Each foot of our walking legs has a sole that hangs on load cells under an aluminium beam. Two thin bronze strips keep the sole from shifting lengthwise. I need the crosspiece that holds the strips' rear ends to the beam.

Datum is the beam's underside, on its centreline. The beam is 40 mm wide and solid here, 24 mm deep. The strips are 16 mm wide, run lengthwise 35 mm either side of the centreline, and their undersides are level with the datum. Each has two 4.5 mm holes, 14 mm apart lengthwise, and a 5 mm clamping plate on top, 18 x 26 mm. The sole's top face is 10 mm below the datum and must never be touched; it moves up by as much as 0.3 mm. Lengthwise force: up to 180 N, in the worst case all on one strip. Two a year.

The strips' undersides are level with the beam's, so a flat bar across the beam's underside meets both. I cut it by laser from 8 mm 6061-T6. That leaves 2 mm over the sole, and the screws into the beam must be countersunk from below to keep it.

The bar is 88 x 26 mm, the full size of the clamping plates, so the strips are backed wherever they are pinched. Each end has two M4 threads, 14 mm apart, right through the 8 mm.

All the force on one strip twists the bar with 180 x 35 = 6.3 N m. Two M4 countersunk screws, 20 mm apart on the centreline of the bar, take this as 315 N each, plus 90 N of direct push: 405 N on the worse one. Friction under some 2 kN of clamping holds 300 N of it. The conical heads, which also locate the bar on the beam, take the rest.

The part in CadQuery (millimetres):

```python
"""Leaf bar. Its underside is on z = 0; its top, at z = 8, lies against the beam's underside, the brief's datum. X runs across the beam."""

import cadquery as cq

CLEAR = {3: 3.4, 4: 4.5, 5: 5.5}
SUNK_HEAD = {3: 6.72, 4: 9, 5: 11.2}  # ISO 10642
LEAF_X = 35
CLAMP_W = 18
CLAMP_L = 26
CLAMP_PITCH = 14
BAR_T = 8
BAR_SCREW_X = 10

CLAMP_HOLES = [(0, -CLAMP_PITCH / 2), (0, CLAMP_PITCH / 2)]

BAR_HOLES = [(side * BAR_SCREW_X, 0) for side in (-1, 1)]
BAR_THREADS = [(side * LEAF_X, y) for side in (-1, 1) for _, y in CLAMP_HOLES]

result = (
    cq.Workplane("XY")
    .box(2 * LEAF_X + CLAMP_W, CLAMP_L, BAR_T, centered=(True, True, False))
    .edges("|Z")
    .fillet(2)
    .faces(">Z")
    .workplane(origin=(0, 0, 0))
    .pushPoints(BAR_THREADS)
    .hole(4)
    .faces("<Z")
    .workplane(origin=(0, 0, 0))
    .pushPoints(BAR_HOLES)
    .cskHole(CLEAR[4], SUNK_HEAD[4], 90)
)
```
